Please design the middle front cover of the robot's base, between two side covers that begin at y ±98.3. Below z 204, a lens is glued to each of its side walls. Coordinates: x from the drive axle, z from the floor.

At the top it meets an aluminium deck, underside at z 314, top at 318, front edge near x 224. Tapping screws of 3.5 mm come down through the deck at x 210, y ±60. At the bottom is a steel pan with its top at z 100; the same screws come up through it at x 277, y ±62. Both plates are 4 mm thick and the screws 13 mm long.

Below hangs a rubber contact edge, top at z 61.5. Its face is at x 319.5 in the middle and 308 at y ±98. It must touch an obstacle first and needs 1.5 mm of travel to switch. The robot creeps at 0.04 m/s when something is close, and must stand before the cover touches it. It has 20 ms to open the drive's stop input, and then brakes at 1.3 m/s².

Shoes and trolleys will knock it. We build 1,000 robots a year.

The cover must stay behind the contact edge at the bottom and reach the deck at the top. Its face therefore rakes back from about x 317.1 at z 62 to 234 at z 318. The rubber leads by about 2.4 mm: it switches after 1.5 mm, which leaves 0.9 mm before the cover touches too. That is too little: the robot runs on by 0.8 mm in the 20 ms and by 0.6 mm under braking, 1.4 mm in all. The rail of the contact edge must therefore carry the rubber 0.8 mm further forward, with its face at x 320.3 in the middle. That leaves 1.7 mm there and about 1.5 mm near the cover's vertical edges.

It is injection-moulded in ABS with a 3 mm wall, 2.8 mm where the face rakes most, because it needs screw lugs inside and a clean painted face outside. The mould draws forward: the side walls start at y ±98 and close in by 0.7 degrees. The vertical edges have a 7 mm radius.

Two lugs lie under the deck and two stand on the pan, each 13 mm high with a 2.8 mm pilot hole 11.5 mm deep. These holes run across the draw, so slides from above and below form them. A pocket between each screw and the wall avoids a thick lump that would sink the visible face.

The model, in CadQuery:

```python
"""Nose."""

import math
import cadquery as cq

SIDES = (-1, 1)  # right, left
WALL = 3
SEAM = 0.3
RIB = 2
BOSS_D = 8
FRONT_R = 460
FENDER_Z = 62
DECK_Z = 318
NOSE_HALF = 98
NOSE_ROWS = [(10, 319), (50, 318), (85, 314), (130, 302), (214, 273), (DECK_Z, 234), (370, 214)]  # z, front
NOSE_R, NOSE_EDGE, NOSE_DEPTH, NOSE_BACK, NOSE_LEAN, NOSE_DRAFT = 430, 7, 50, 288, 19, 0.7  # its side walls end on a plane that leans back from this x
CASTOR_H = 96
PAN_T = 4
PAN_TOP = CASTOR_H + PAN_T
DECK_T = 4
DECK_UNDER = DECK_Z - DECK_T
DECK_FRONT = 228
NOSE_TOP = (210, 60)
NOSE_LOW = (277, 62)
LUG_H = 13
LUG_DRAFT = 0.6
PILOT = 2.8


def tan(degrees):
    return math.tan(math.radians(degrees))


def back(z):
    return NOSE_BACK - (z - FENDER_Z) * tan(NOSE_LEAN)


def lug(reach):
    """A screw lug that is drawn along its x, toward the cover's wall. The screw enters down its z."""
    depth = LUG_H - 1.5
    flare = depth * tan(LUG_DRAFT)
    pilot = cq.Solid.makeCone(
        (PILOT + flare) / 2, (PILOT - flare) / 2, depth, cq.Vector(0, 0, 0), cq.Vector(0, 0, -1)
    )
    plane = cq.Plane(origin=(reach, 0, (1 - LUG_H) / 2), xDir=(0, 1, 0), normal=(-1, 0, 0))
    return (
        cq.Workplane(plane)
        .rect(BOSS_D + 0.6, LUG_H + 1)
        .extrude(reach + BOSS_D / 2, taper=LUG_DRAFT)
        .cut(cq.Workplane("XY").box(100, 20, 5, centered=(True, True, False)))
        .cut(cq.Workplane(obj=pilot))
    )


def lug_pocket(reach, z):
    """Between a lug's screw and the wall: it keeps the wall from sinking."""
    start, end = z  # it narrows from the first to the second
    near = BOSS_D / 2 - 0.5
    plane = cq.Plane(origin=((near + reach) / 2, 0, start), xDir=(1, 0, 0), normal=(0, 0, end - start))
    return (
        cq.Workplane(plane)
        .rect(reach - near, BOSS_D - 2 * RIB + 0.4)
        .extrude(abs(end - start), taper=LUG_DRAFT)
    )


def nose(wall=0.0):
    sections = []
    r = NOSE_R - wall
    for z, front in NOSE_ROWS:
        middle = front - NOSE_R
        rear = front - NOSE_DEPTH - wall

        def half(x):
            return NOSE_HALF - wall - (x - back(z)) * tan(NOSE_DRAFT)  # the side walls have their draft from here

        # where the side wall meets the crowned front
        draft = math.radians(NOSE_DRAFT)
        angle = math.asin(half(middle) * math.cos(draft) / r) - draft
        x, y = middle + r * math.cos(angle), r * math.sin(angle)
        section = (
            cq.Workplane("XY", origin=(0, 0, z))
            .moveTo(rear, -half(rear))
            .lineTo(x, -y)
            .threePointArc((middle + r, 0), (x, y))
            .lineTo(rear, half(rear))
            .close()
        )
        sections.append(section.val().fillet2D(NOSE_EDGE - wall, section.vertices(">X").vals()))
    return cq.Workplane(obj=cq.Solid.makeLoft(sections))


def above_deck():
    r = FRONT_R - (WALL + 1.2 - SEAM)
    middle, half = DECK_FRONT - FRONT_R, NOSE_HALF + 10
    x = middle + math.sqrt(r**2 - half**2)
    return (
        cq.Workplane("XY", origin=(0, 0, DECK_UNDER))
        .moveTo(0, -half)
        .lineTo(x, -half)
        .threePointArc((middle + r, 0), (x, half))
        .lineTo(0, half)
        .close()
        .extrude(50)
    )


def side_view(*outline):
    """An x, z outline across the full width."""
    return cq.Workplane("XZ").polyline(outline).close().extrude(200, both=True)


def roof(x):
    return DECK_Z - WALL + 0.5 - (x - NOSE_TOP[0]) * tan(2)


piece = nose().intersect(
    side_view((back(FENDER_Z), FENDER_Z), (400, FENDER_Z), (400, DECK_Z), (back(DECK_Z), DECK_Z))
)
piece = piece.cut(nose(WALL).intersect(side_view((100, 0), (400, 0), (400, roof(400)), (100, roof(100)))))
piece = piece.cut(above_deck())

# all four are cored from below
top_lug = lug(36).cut(lug_pocket(40, (-LUG_H - 1, -RIB))).val()
low_lug = lug(36).cut(lug_pocket(40, (1, RIB - LUG_H))).val()
limit = nose(1)
for s in SIDES:
    top_at = cq.Location(cq.Vector(NOSE_TOP[0], s * NOSE_TOP[1], DECK_UNDER))
    low_at = cq.Location(cq.Vector(NOSE_LOW[0], s * NOSE_LOW[1], PAN_TOP), cq.Vector(1, 0, 0), 180)
    piece = piece.union(cq.Workplane(obj=top_lug.moved(top_at)).intersect(limit))
    piece = piece.union(cq.Workplane(obj=low_lug.moved(low_at)).intersect(limit))

result = piece
```
